Six thin leads enter an electronics box through one slot in its wall, and this seal closes the slot round them. The plugs are already on the leads when it goes in.

- Slot: 22 wide, 8 high, its middle 4.5 above the box's floor.
- A clamp inside the box presses the seal against wall and floor. Its pocket is 27 wide, 9.8 high and 4.2 deep.
- Leads in a row 4.5 above the floor. From the slot's middle: four of 2.5 diameter at 8.75, 5.25, 1.75 and -1.75; two of 2.4 at -5.25 and -8.75.
- IP55, -15 °C.
- 200 a year.

Single grommets do not fit leads only 3.5 apart, so one block of silicone takes all six. It is 27 x 11 x 5 against a pocket of 27 x 9.8 x 4.2. The clamp squeezes it by 1.2 in height and 0.8 in depth, and the rubber closes on the leads.

The holes are 0.3 smaller than the leads, 2.2 and 2.1, which leaves webs of at least 1.3 between them. They sit 1 below the block's middle, in line with the leads. The block overlaps the slot by 2.5 at each end.

Because the plugs are on, the block is slit with a knife to each hole and laid round the leads. The outline and the holes are laser-cut from 5 mm sheet in one pass. The holes are too deep for their width to be punched cleanly, and a drill tears soft silicone and leaves them undersize.

CAD program (CadQuery, mm):

```python
"""Cradle seal. X runs from the slot's middle, Y up from the block's middle, which lies 5.5 above the box's floor, and Z through the block. The knife's slits are not drawn."""

import cadquery as cq

BOX_FLOOR = 2
LAMP_LEAD = 2.5
CORE = 2.4
LAMP_LANES, BATTERY_LANES = (-8.75, -5.25, -1.75, 1.75), (5.25, 8.75)  # from the slot's middle, with the signs turned: each hole stands at -u
LANE_Z = 6.5
SEAL = (27, 11, 5)
SEAL_GRIP = 0.3
LANE_DROP = LANE_Z - BOX_FLOOR - SEAL[1] / 2

seal = cq.Workplane("XY").rect(*SEAL[:2]).extrude(SEAL[2])
for lanes, d in ((LAMP_LANES, LAMP_LEAD), (BATTERY_LANES, CORE)):
    seal = (
        seal.workplane(origin=(0, 0, 0))
        .pushPoints([(-u, LANE_DROP) for u in lanes])
        .circle((d - SEAL_GRIP) / 2)
        .cutThruAll()
    )

result = seal
```
